- One of a pair of upper knee links in a breaker's over-centre mechanism. On a trip it must also fold the knee by itself.
- Datum: knee pin axis, with y toward the upper pivot, contacts shut.
- Knee pin: 4 mm, must turn with the link.
- Upper pivot: shoulder 5 mm at (0, 19), free to turn. It sits on a cradle that pivots at (13.1, −1.2) and swings 18° clockwise on a trip.
- Fixed pin: 4 mm at (12.6, 13.1). The link must clear it with the contacts shut and catch under it on a trip.
- Slot between the neighbouring plates: 1.9 mm.
- Spring pull on the knee pin up to 115 N, shared by two links. Greased, with sliding contact at the fixed pin.
- Quantity: 6,000 a year.

A plain bar would carry the load; the fixed pin is what shapes this link. I laser-cut it from 1.5 mm DC01, which leaves 0.4 mm of play in the slot.

The bar is 9 mm wide with 19 mm between holes. The knee hole is reamed to 3.98 mm to grip its pin, and the upper one is 5.1 mm to run on its shoulder. From the bar's side grows a spur whose face slopes at 45° below the fixed pin, 0.3 mm clear with the contacts shut. When the cradle carries the upper pivot up and across, the face meets the pin, slides along it and pushes the knee out of line.

That sliding contact would wear soft steel, so the spur is case-hardened. A black phosphate finish then holds the grease.

The part in build123d (millimetres):

```python
"""Upper link. The knee pin's axis is X, through the middle of the sheet; the brief's x and y are Y and Z here.
CROSSBAR_AT and KICK_PIN are places in the breaker, from which the fixed pin's place on the link is worked out."""

import math
from build123d import *

THIN = 1.5
CROSSBAR_AT = (-10, 20)
ARM_PIN = (20, 6)
LOWER_LINK_L, UPPER_LINK_L, LINK_W = 18, 19, 9
LOWER_LEAN, UPPER_LEAN = 18, 12  # degrees that the lower and upper links lean in the breaker, contacts shut: the knee stops 6 short of straight
KICK_PIN = (14, 58.5)
SPUR_FACE, SPUR_REACH, SPUR_PLAY = 45, (3, 6), 0.3  # its slope on the link, its length below and above the pin, and its play with the contacts shut
PIN_D = 4
PIN_SEAT = PIN_D - 0.02
RIVET_SHOULDER = 5


def outline(*corners):
    """A polygon; a corner (u, v, radius) is rounded."""
    if sum(a[0] * b[1] - a[1] * b[0] for a, b in zip(corners, corners[1:] + corners[:1])) < 0:
        corners = corners[::-1]
    with BuildSketch() as sketch:
        Polygon(*[corner[:2] for corner in corners], align=None)
        for u, v, *radius in corners:
            if radius and radius[0]:
                fillet(sketch.vertices().sort_by_distance((u, v, 0))[0], radius[0])
    return sketch.sketch


def discs(d, *centres):
    with BuildSketch() as sketch:
        with Locations(*(centres or [(0, 0)])):
            Circle(d / 2)
    return sketch.sketch


def slot(width, start, end):
    way = Vector(end) - Vector(start)
    with BuildSketch() as sketch:
        with Locations(Vector(start) + way / 2):
            SlotCenterToCenter(way.length, width, rotation=math.degrees(math.atan2(way.Y, way.X)))
    return sketch.sketch


def pad(sketch, start, end, on=Plane.XY, draft=0, mode=Mode.ADD):
    """Extrudes a sketch between two coordinates of the axis square to its plane; draft narrows it toward the end."""
    if on == Plane.XZ:
        start, end = -start, -end
    prism = extrude(sketch, abs(end - start), taper=draft, mode=Mode.PRIVATE)
    add(on.offset(start).location * (prism if end > start else prism.mirror(Plane.XY)), mode=mode)


def cut(sketch, start, end, on=Plane.XY, draft=0):
    pad(sketch, start, end, on, draft, Mode.SUBTRACT)


def turned(point, angle, about=(0, 0)):
    u, v, a = point[0] - about[0], point[1] - about[1], math.radians(angle)
    return about[0] + u * math.cos(a) - v * math.sin(a), about[1] + u * math.sin(a) + v * math.cos(a)


ARM_SHUT = (CROSSBAR_AT[0] + ARM_PIN[0], CROSSBAR_AT[1] + ARM_PIN[1])
KNEE_SHUT = turned((ARM_SHUT[0], ARM_SHUT[1] + LOWER_LINK_L), LOWER_LEAN, ARM_SHUT)

pin = turned((KICK_PIN[0] - KNEE_SHUT[0], KICK_PIN[1] - KNEE_SHUT[1]), -UPPER_LEAN)
tip, root = (turned((pin[0] - PIN_D / 2 - SPUR_PLAY, pin[1] + way * reach), SPUR_FACE, pin) for way, reach in zip((-1, 1), SPUR_REACH))
with BuildPart() as link:
    pad(slot(LINK_W, (0, 0), (0, UPPER_LINK_L)) + outline((0, -LINK_W / 2 + 1), (*tip, 1.5), root, (0, UPPER_LINK_L + 2)), -THIN / 2, THIN / 2, Plane.YZ)
    cut(discs(PIN_SEAT), -THIN, THIN, Plane.YZ)
    cut(discs(RIVET_SHOULDER + 0.1, (0, UPPER_LINK_L)), -THIN, THIN, Plane.YZ)

result = link.part
```
